- Belly of a vibrating toy crab; carries limbs and feet. 100,000 a year.
- Datum: table under mid-body; x to tail, y right, z up, mm.
- Back shell: meets at z 17.5, radii every 22.5°, nose to tail, 16.3/16.9/17.9/18.3/17.9/17.2/16.5/15.8/15.3. Its six-sided holes, 1.3 across flats, 2.7 deep, start at z 17.1 (−11.6, ±7.9) and z 15.5 (5.1, ±12.7).
- Two rubber bars, 2×25.3, at x −9 and 7: five feet at 5.3 pitch, 1.2 notches between to z 10.7, brim 4.4 wide, y −6.4 to 4.2.
- Leg combs: tabs 2.4 thick on z 13, holes 1.5 across flats at (9.7, ±8.3) and (5.1, ±12.7); legs leave at 25–69° about (−1, ±1.5).
- Claws: upright keys 6.8×1.2×4.4, lower corners cut 1.4, from z 11.6 at (−1.5, ±14.5); six-sided necks 5.4×3.8 outside them, axis z 13.9, tilted 15.5°.
- Motor: 6×12, axis z 15, from x −1.1 aft.
- Shaking 0.18 N; falls of 0.1 J.

Everything this shell holds can arrive from above, so I leave every pocket open toward the joint and mould it in ABS with a straight-opening tool. Walls are about 1.2 mm.

The belly's flat lies at z 9.5. Ten windows of 2 × 4.1 mm let the feet through, with 1.2 mm bridges that fit the bars' notches. Ribs along each bar rise to z 13, with a gap where its brim lies. Their troughs have no play at the floor, save 0.1 mm at each end of the brims, since play would absorb the shaking, and flare by 3° upward.

The claw pockets are 0.05 mm smaller than the keys, so a claw stays put while its cement sets. The leg pins are 1.6 mm across, 0.1 mm more than the flats of their holes. One pin on each side runs on as a 1.4 mm post into the back shell, which saves a separate post; two more posts stand at the nose. A 1 mm rib, hollowed to the can's curve, lies under the motor.

The part in CadQuery (millimetres):

```python
"""Lower shell."""

import math
import cadquery as cq

WALL = 1.2
DRAFT = 1
PLAY = 0.1  # a side: the scatter of a moulding, filled with cement
PRESS = 0.05  # by which a key is larger than its pocket
LEAD_IN = 0.3
SEAM_Z = 17.5
SEAM = (16.3, 16.9, 17.9, 18.3, 17.9, 17.2, 16.5, 15.8, 15.3)
BELLY_Z = 9.5
BELLY_FLAT = 0.7  # the flat of the belly, as a share of the seam's outline
BELLY_SHIFT = -0.6
BELLY_FULLNESS = 2.1
CLAW_Z, CLAW_TILT = 13.5, 15.5
ARM_X, ARM_ROOT_Y = -1.6, 16.6
NECK_W, NECK_H, NECK_L, NECK_LEAN = 5.4, 1.9, 1.5, 22  # six-sided, so that the claw can't turn
KEY_W, KEY_T, KEY_Z, KEY_H, KEY_CHAMFER = 6.8, 1.2, 11.6, 4.4, 1.4  # an upright head, pressed into a pocket behind the shell's wall
SOCKET_W, SOCKET_Z, SOCKET_R = 8.4, 10.2, 3.2
HUB = (-1, 1.5)  # centre of the arc on which the legs leave the body
WEB_FROM, WEB_TO = 25, 69
KEEL_TOP = 13.0
TAB_T, TAB_R = 2.4, 11
POST_D = 1.4
POST_L = 2.4
PEDESTAL_D, POST_R, POST_SPREAD = 2.1, 12.7, 14.5
LEG_PIN_D = 1.6  # each comb is pressed onto two pins; one of them runs on as a post
FRONT_POST, FRONT_POST_Z = (-11.6, 7.9), 17
ROWS = (-9, 7)
FEET = 5
FOOT_PITCH = 5.3
BAR_W = 2
BRIDGE_W = 1.2  # the belly between two windows
BRIM_W, BRIM_FROM, BRIM_TO = 4.4, -6.4, 4.2  # longer to the left: a comb turned round stands 2.3 proud on its keel
KEEL_SLANT = 3
MOUTH_Z, MOUTH_L = (13.6, 12.5), 2  # the front row's end windows stop at a square edge, higher toward the nose
MOTOR_D, MOTOR_L, MOTOR_X, MOTOR_Z = 6, 12, -1.1, 15
RIB_T = 1
SADDLE_X = 1
SADDLE_PLAY = 0.05
REST_W, REST_Z = 5, 12.7  # the rib of the belly under the can
LEAN = math.tan(math.radians(DRAFT))
FLOOR_Z = BELLY_Z + WALL
BAR_L, WINDOW_L = FEET * FOOT_PITCH - BRIDGE_W, FOOT_PITCH - BRIDGE_W
KEY_Y = ARM_ROOT_Y - NECK_L - KEY_T / 2
TAB_TOP = KEEL_TOP + TAB_T
WEB_MID = (WEB_FROM + WEB_TO) / 2
LEG_PINS = [(HUB[0] + POST_R * math.cos(t), HUB[1] + POST_R * math.sin(t)) for t in map(math.radians, (WEB_MID - POST_SPREAD, WEB_MID + POST_SPREAD))]
POSTS = [(x, side * y, z) for (x, y), z in ((FRONT_POST, FRONT_POST_Z), (LEG_PINS[1], TAB_TOP)) for side in (1, -1)]
CLAW_PLACE = cq.Location((0, 0, CLAW_Z), (0, 1, 0), CLAW_TILT)
SOCKET_Y = ARM_ROOT_Y - PLAY
ARM_CENTRE = cq.Vector(*(CLAW_PLACE * cq.Location(cq.Vector(ARM_X, 0, 0))).toTuple()[0])


def ring(radii, z, grow=0.0, share=1.0, shift=0.0):
    """A section of the body: the outline grown by grow and scaled by share, at height z."""
    points = []
    for k, r in enumerate((*radii[::-1], *radii[1:-1])):
        x, y = ((r + grow) * share * f(k * math.pi / 8) for f in (math.cos, math.sin))
        points.append(cq.Vector(x + shift, y, z))
    return cq.Wire.assembleEdges([cq.Edge.makeSpline(points, periodic=True, parameters=list(range(len(points) + 1)))])


def on_arc(r, angle):
    return (HUB[0] + r * math.cos(math.radians(angle)), HUB[1] + r * math.sin(math.radians(angle)))


def sector(z, inner, outer, first, last):
    """A flat band round the hub of the legs."""
    a, b = ([on_arc(r, t) for t in (first, (first + last) / 2, last)] for r in (inner, outer))
    return (
        cq.Workplane("XY", origin=(0, 0, z))
        .moveTo(*a[0])
        .threePointArc(a[1], a[2])
        .lineTo(*b[2])
        .threePointArc(b[1], b[0])
        .close()
    )


def both_sides(shape):
    return shape.mirror("XZ", union=True)


def drafted(centre, width, length, height, taper, corner=0.0):
    """A block that stands on centre, or hangs from it, and narrows by taper on all sides."""
    x, y, z = centre
    sections = []
    for rise in (0, height):
        inset = abs(rise) * math.tan(math.radians(taper))
        outline = cq.Workplane("XY", origin=(x, y, z + rise)).rect(width - 2 * inset, length - 2 * inset).val()
        if corner:
            face = cq.Face.makeFromWires(outline)
            outline = face.fillet2D(corner - inset, face.Vertices()).outerWire()
        sections.append(outline)
    return cq.Workplane(obj=cq.Solid.makeLoft(sections))


def belly(wall=0.0):
    """The belly from the seam down to its flat; with wall, the room in it."""
    sections = []
    for f in (0, 0.2, 0.4, 0.6, 0.8, 1):
        fall = f * (1 - wall / (SEAM_Z - BELLY_Z))
        drawn_in = 0.05 * fall + 0.95 * fall ** BELLY_FULLNESS
        sections.append(ring(SEAM, SEAM_Z - fall * (SEAM_Z - BELLY_Z), grow=-wall * (1 + 1.2 * fall ** 2),
                             share=1 - (1 - BELLY_FLAT) * drawn_in, shift=BELLY_SHIFT * drawn_in))
    return cq.Workplane(obj=cq.Solid.makeLoft(sections))


def key(width, thick, top):
    """The upright key of the right claw, where it stands in the body."""
    left, right = ARM_CENTRE.x - width / 2, ARM_CENTRE.x + width / 2
    return (
        cq.Workplane("XZ", origin=(0, KEY_Y + thick / 2, 0))
        .polyline([
            (left + KEY_CHAMFER, KEY_Z), (right - KEY_CHAMFER, KEY_Z), (right, KEY_Z + KEY_CHAMFER),
            (right, top), (left, top), (left, KEY_Z + KEY_CHAMFER),
        ])
        .close()
        .extrude(thick)
    )


def neck_corners(play=0.0):
    half, high = NECK_W / 2 + play / math.cos(math.radians(NECK_LEAN)), NECK_H + play
    top = half - high * math.tan(math.radians(NECK_LEAN))
    return [(ARM_X + u, 0, w) for u, w in ((half, 0), (top, high), (-top, high), (-half, 0), (-top, -high), (top, -high))]


def claw_slot():
    """The slot for the neck in the right socket's wall, and the key's pocket behind it, both open to the seam."""
    top = SEAM_Z + 1
    corners = sorted((CLAW_PLACE * cq.Location(cq.Vector(*p))).toTuple()[0] for p in neck_corners(PLAY) if p[2] <= 0)
    # the pocket grips the key's flanks, and its faces at the floor
    pocket = drafted((ARM_CENTRE.x, KEY_Y, KEY_Z), KEY_W, KEY_T - PRESS, top - KEY_Z, -0.6 * DRAFT)
    pocket = pocket.intersect(key(KEY_W - PRESS, 2 * KEY_T, top))
    neck = (
        cq.Workplane("XZ", origin=(0, SOCKET_Y + 0.3, 0))
        .polyline([(corners[0][0] - 0.1, top), *((p[0], p[2]) for p in corners), (corners[-1][0] + 0.1, top)])
        .close()
        .extrude(SOCKET_Y + 0.3 - KEY_Y)
    )
    lead_in = drafted((ARM_CENTRE.x, KEY_Y, KEY_Z + KEY_H - 2 * LEAD_IN),
                      KEY_W - PRESS - PLAY, KEY_T - PRESS - PLAY, 2 * LEAD_IN + PLAY, -25)
    return pocket.union(neck).union(lead_in)


def leg_notch():
    low = sector(KEEL_TOP, TAB_R - 0.3, 20, WEB_FROM - 0.4, WEB_TO + 0.4)
    high = sector(SEAM_Z + 1, TAB_R - 0.5, 20, WEB_FROM - 0.8, WEB_TO + 0.8)
    return cq.Workplane(obj=cq.Solid.makeLoft([low.val(), high.val()]))


def sockets(wall=0.0):
    """The bulge across the belly that ends in the two claw sockets; with wall, the room in it."""
    bottom = SOCKET_Z + wall
    half = (SOCKET_W - 1.7 * wall + 0.3) / 2
    low_half = half - (SEAM_Z - bottom) * LEAN
    x = ARM_CENTRE.x
    return (
        cq.Workplane("XZ", origin=(0, SOCKET_Y + 0.5, 0))
        .polyline([(x - low_half, bottom), (x + low_half, bottom), (x + half, SEAM_Z), (x - half, SEAM_Z)])
        .close()
        .extrude(2 * (SOCKET_Y + 0.5))
        .edges("|Y")
        .edges("<Z")
        .fillet(SOCKET_R - wall)
    )


def socket_face(wall=0.0):
    """What is cut away outside the right socket; with wall, what the room must leave standing there."""
    y = SOCKET_Y - wall + (SEAM_Z - ARM_CENTRE.z) * LEAN * bool(wall)
    return drafted((ARM_CENTRE.x, y + 3, SEAM_Z + 1), SOCKET_W + 0.4 + 1.7 * wall, 6, -SEAM_Z / 2 - 1, -DRAFT)


def keel(x, taper):
    """A rib across the belly that holds a foot bar."""
    return drafted((x, 0, BELLY_Z), BRIM_W + PLAY, BAR_L + 2 * WALL, KEEL_TOP - BELLY_Z, taper, corner=WALL)


def troughs():
    """The room of both foot bars and their brims above the belly's floor."""
    room = cq.Workplane("XY")
    for x in ROWS:
        for y, width, length in ((0, BAR_W, BAR_L), ((BRIM_FROM + BRIM_TO) / 2, BRIM_W + 2 * PLAY, BRIM_TO - BRIM_FROM + 2 * PLAY)):
            room = room.add(drafted((x, y, FLOOR_Z), width, length, MOTOR_Z + 1 - FLOOR_Z, -KEEL_SLANT))
    return room.combine()


def mouth():
    """What is cut from the belly beyond the front row's right end window, where its wall would run out to a feather."""
    x, half = ROWS[0], BAR_W / 2
    return (
        cq.Workplane("XZ", origin=(0, BAR_L / 2, 0))
        .polyline([(x - half, BELLY_Z), (x + half, BELLY_Z), (x + half, MOUTH_Z[1]), (x - half, MOUTH_Z[0])])
        .close()
        .extrude(-MOUTH_L)
    )


pedestal_h = FRONT_POST_Z - BELLY_Z
pedestal = cq.Workplane(obj=cq.Solid.makeCone(
    PEDESTAL_D / 2 + pedestal_h * LEAN, PEDESTAL_D / 2, pedestal_h, cq.Vector(*FRONT_POST, BELLY_Z), cq.Vector(0, 0, 1)))
shelf = sector(KEEL_TOP, POST_R - PEDESTAL_D / 2, POST_R + PEDESTAL_D, WEB_FROM, WEB_TO).extrude(BELLY_Z - KEEL_TOP)  # under each leg comb's tab
# the walls of the keys' pockets
pocket_wall = drafted((ARM_CENTRE.x, KEY_Y + WALL, KEY_Z + KEY_H),
                      KEY_W + 2 * WALL - PLAY, KEY_T + 4 * WALL, BELLY_Z - KEY_Z - KEY_H, -DRAFT)
rest = drafted((SADDLE_X, 0, REST_Z), RIB_T, REST_W, BELLY_Z - REST_Z, -DRAFT)  # the rest under the motor
motor = cq.Workplane("YZ", origin=(MOTOR_X, 0, MOTOR_Z)).circle(MOTOR_D / 2 + SADDLE_PLAY).extrude(MOTOR_L)

fittings = both_sides(pedestal).union(both_sides(shelf))
for x in ROWS:
    fittings = fittings.union(keel(x, DRAFT / 2))
fittings = fittings.union(both_sides(pocket_wall)).union(rest).cut(motor)

room = belly(WALL).union(sockets(WALL)).cut(both_sides(socket_face(WALL))).cut(fittings)

shell = belly().union(sockets()).union(keel(ROWS[1], -DRAFT))  # the rear keel stands out at its ends, and seats the legs
shell = shell.cut(room).cut(both_sides(socket_face()))
shell = shell.cut(troughs()).cut(both_sides(mouth())).cut(both_sides(claw_slot())).cut(both_sides(leg_notch()))

# a window for each foot
windows = (
    cq.Workplane("XY", origin=(sum(ROWS) / 2, 0, FLOOR_Z))
    .rarray(ROWS[1] - ROWS[0], FOOT_PITCH, 2, FEET)
    .box(BAR_W, WINDOW_L, 2 * WALL + 1)
)
leg_pins = (
    cq.Workplane("XY", origin=(0, 0, KEEL_TOP))
    .pushPoints([(x, side * y) for x, y in LEG_PINS for side in (1, -1)])
    .circle(LEG_PIN_D / 2)
    .extrude(TAB_T)
)
shell = shell.cut(windows).union(leg_pins)
for post in POSTS:
    shell = shell.union(
        cq.Workplane("XY", origin=post).circle(POST_D / 2).extrude(POST_L).faces(">Z").edges().chamfer(LEAD_IN)
    )

result = shell
```
